- Pivot of the latch that holds a circuit breaker closed; it turns with the latch.
- Datum: inner face of the rear side plate. The front plate's inner face is at 140 mm; both plates are 25 thick.
- Each plate has a dry bush of 35 mm bore, 20 long from its inner face outward.
- The latch is 25 mm wide, from 41 to 66 mm, with a 45 mm bore. It must neither slip nor wander along the shaft.
- Load at the latch: 35 kN, applied and released at each operation.
- Swing: about 9°; 300 shafts a year.
- The ends may not stand out of the plates.

The bushes' centres lie 160 mm apart, and the latch is nearer the rear one, which takes 35 × 96.5/160 = 21.1 kN. Under the latch that bends the shaft with 21.1 × 63.5 = 1340 N·m, or 150 MPa at 45 mm diameter. The load comes in blows, so I choose 42CrMo4, hardened to 40 HRC.

It is turned in steps. The latch's seat is 45.04 mm for a press fit, and a 49 mm collar in front sets its place. Behind the seat the shaft is 44 mm, so the latch slides up freely before it is pressed on. A square step 0.52 mm high at the start of the seat would scrape the latch's bore and cost it grip, so a cone leads the latch on, from 44 to 45.04 mm over the 2 mm behind it.

Journals of 34.94 mm run in the bushes. Their undercuts take 2.3 mm of each bush's length, so the rear one bears 21 100/(35 × 17.7) = 34 MPa. The shoulders next to them leave 0.2 mm of play at each plate. Seat and journals are ground, with undercuts at the shoulders for the wheel. At 184 mm overall, each end stays 3 mm inside its plate.

CAD program (FreeCAD, mm):

```python
"""Trip latch shaft, along z from rear to front; z = 0 lies 65 mm in front of the rear plate's inner face."""

import math
import FreeCAD as App
import Part
from FreeCAD import Vector

FRONT_W, REAR_W = 75, -65  # the inner faces of the side plates
HOOK_W = -24
HOOK_T = 25
HOOK_SEAT = 45
HOOK_JOURNAL = 35
END_PLAY = 0.2
JOURNAL_END_W = REAR_W - 22
PLAY, PRESS = 0.06, 0.04  # off a shaft that runs or slips in; on a shaft that is pressed in
CHAMFER = 1
RELIEF_W = 2.5  # the length of a grinding relief along the shaft
LEAD_W = 2  # the length of the cone that leads the latch onto its seat


def half_section(*corners):
    """The edges through corners (radius, z) of a piece that is round about z."""
    return Part.makePolygon([Vector(r, 0, z) for r, z in corners]).Edges


def grinding_relief(diameter, shoulder, way):
    """An undercut like DIN 509 E, on the side (1 or -1) of a shoulder where the ground round lies."""
    r = diameter / 2
    reach = 0.5 * math.sqrt(0.5)
    fillet = Part.Arc(
        Vector(r, 0, shoulder),
        Vector(r - reach, 0, shoulder + (0.5 - reach) * way),
        Vector(r - 0.5, 0, shoulder + 0.5 * way),
    ).toShape()
    edges = [fillet] + half_section(
        (r - 0.5, shoulder + 0.5 * way),
        (r - 0.5, shoulder + 1.2 * way),
        (r, shoulder + RELIEF_W * way),
    )
    return edges[::way]  # in the order of rising z


journal_r = (HOOK_JOURNAL - PLAY) / 2
rear_r = (HOOK_SEAT - 1) / 2
seat_r = (HOOK_SEAT + PRESS) / 2
collar_r = (HOOK_SEAT + 4) / 2

rear = REAR_W + END_PLAY
seat_end = HOOK_W + HOOK_T
front = FRONT_W - END_PLAY
journal_end = FRONT_W + REAR_W - JOURNAL_END_W

edges = half_section(
    (0, JOURNAL_END_W),
    (journal_r - CHAMFER, JOURNAL_END_W),
    (journal_r, JOURNAL_END_W + CHAMFER),
    (journal_r, rear - RELIEF_W),
)
edges += grinding_relief(HOOK_JOURNAL - PLAY, rear, -1)
edges += half_section(
    (journal_r, rear),
    (rear_r, rear),
    (rear_r, HOOK_W - LEAD_W),
    (seat_r, HOOK_W),
    (seat_r, seat_end - RELIEF_W),
)
edges += grinding_relief(HOOK_SEAT + PRESS, seat_end, -1)
edges += half_section(
    (seat_r, seat_end),
    (collar_r, seat_end),
    (collar_r, front),
    (journal_r, front),
)
edges += grinding_relief(HOOK_JOURNAL - PLAY, front, 1)
edges += half_section(
    (journal_r, front + RELIEF_W),
    (journal_r, journal_end - CHAMFER),
    (journal_r - CHAMFER, journal_end),
    (0, journal_end),
    (0, JOURNAL_END_W),
)

profile = Part.Face(Part.Wire(edges))
shaft = profile.revolve(Vector(0, 0, 0), Vector(0, 0, 1), 360)

result = shaft
Part.show(result)
```
